To help the thumb feel the end of a pipette's stroke, a ring magnet, 10 mm outside, 4 inside and 3 thick, pulls on the plunger with up to 2.4 N, and this part carries it. It goes into a sliding stop from below: from the stop's foot, an M14 × 0.75 thread runs to 6.5 mm, then a plain Ø12.2 bore to a web at 9.3. The magnet's top belongs at 8.5 mm, but must be adjustable by some tenths from below before the plunger goes in, and then stay put. A Ø3 rod passes along the axis, and a Ø8.6 piston head rises from below to as much as 2.6 mm above the foot on every stroke. Yearly need: 50,000.

The magnet is glued, and ABS takes glue well, so the holder is moulded in ABS.

The lower 5.5 mm carries the M14 thread, and one turn moves the magnet 0.75 mm. Above it a thinner collar, Ø12.06, holds the magnet in a Ø10.2 pocket with 0.9 mm of wall. Three round ribs on the collar reach Ø12.45. They pass the thread's crests and are squeezed about 0.12 mm each in the Ø12.2 bore, which brakes the holder at any setting.

The magnet rests on a 1.5 mm floor with a 5 mm hexagonal hole. A key turns the holder through it, and later the rod passes there. Below the floor the part is hollow, Ø11.2 at the mouth and 4 mm deep. The piston head enters with 1.3 mm a side and stays 1.4 mm short of the floor at its highest.

CAD program (build123d, mm):

```python
"""Magnet holder, upright. z = 0 is the face that the magnet rests on, nominally 5.5 mm above the stop's foot."""

from build123d import *

ON_BASE = (Align.CENTER, Align.CENTER, Align.MIN)
PRESS = 0.25  # over the barb or ribs of one moulding in another
HOLDER_D = 14
HOLDER_L = 5.5
HOLDER_FLOOR = 1.5
HOLDER_MOUTH = 11.2  # the piston's head rises into it
BRAKE_BORE = 12.2
MAGNET_D = 10
MAGNET_T = 3

with BuildPart() as holder:
    with Locations((0, 0, -HOLDER_L)):
        Cylinder(HOLDER_D / 2, HOLDER_L, align=ON_BASE)
        Cone(HOLDER_MOUTH / 2, HOLDER_MOUTH / 2 - 0.1, HOLDER_L - HOLDER_FLOOR, align=ON_BASE, mode=Mode.SUBTRACT)
    Cylinder(BRAKE_BORE / 2 - 0.07, MAGNET_T, align=ON_BASE)
    with PolarLocations((BRAKE_BORE + PRESS) / 2 - 0.8, 3):  # ribs
        Cylinder(0.8, MAGNET_T, align=ON_BASE)
    Cylinder(MAGNET_D / 2 + 0.1, MAGNET_T, align=ON_BASE, mode=Mode.SUBTRACT)
    with BuildSketch():  # for a key, which sets the magnet's gap
        RegularPolygon(2.5, 6, major_radius=False)
    extrude(amount=-HOLDER_FLOOR, mode=Mode.SUBTRACT)

result = holder.part
```
